- Gives the screws of a guide rail their threads inside an aluminium beam.
- Seven M6 screws, 83 mm apart, class 12.9, tightened to 14 N m (about 11.7 kN each). Their tips reach 16 mm below the rail's foot.
- It sits in a slot under the rail, open at the beam's ends: 21 mm wide, 10.5 mm high, 636 mm long. The slot's roof is 6.5 mm below the rail's foot and has a 7 mm gap for the screws.
- Rails are replaced in service, so the threads must stand repeated use.
- Dry hall with dust. 1,600 a year.

Seven loose nuts would each have to be found and lined up under the rail. One strip with all seven threads goes in from the end and lines up at once.

Bright flat C45 of 20 × 10 mm fits the slot as bought, with 1 mm of play across and 0.5 mm in height, so only sawing, drilling and tapping remain before plating. The strip's top lies at the slot's roof, and each screw reaches 16 − 6.5 = 9.5 mm into it. Less the 0.5 mm countersink, that is 1.5 diameters of steel thread. The holes go right through, and the countersink, 7 mm across, lies at the top, where the screw enters.

The holes span 498 mm. At 560 mm the strip runs 31 mm past the last one at each end. Zinc plating keeps rust out of the threads.

CAD program (CadQuery, mm):

```python
"""Nut strip. X runs along it, Z up; Z = 0 is its top, 6.5 mm below the rail's foot."""

import cadquery as cq

RAIL_PITCH, RAIL_SCREWS = 83, 7
STRIP_L, STRIP_W, STRIP_T = 560, 20, 10
RAIL_XS = [(k - (RAIL_SCREWS - 1) / 2) * RAIL_PITCH for k in range(RAIL_SCREWS)]

strip = (
    cq.Workplane("XY")
    .workplane(offset=-STRIP_T)
    .box(STRIP_L, STRIP_W, STRIP_T, centered=(True, True, False))
    .faces(">Z")
    .workplane(origin=(0, 0, 0))
    .pushPoints([(x, 0) for x in RAIL_XS])
    .cskHole(6, 7, 90)
)

result = strip
```
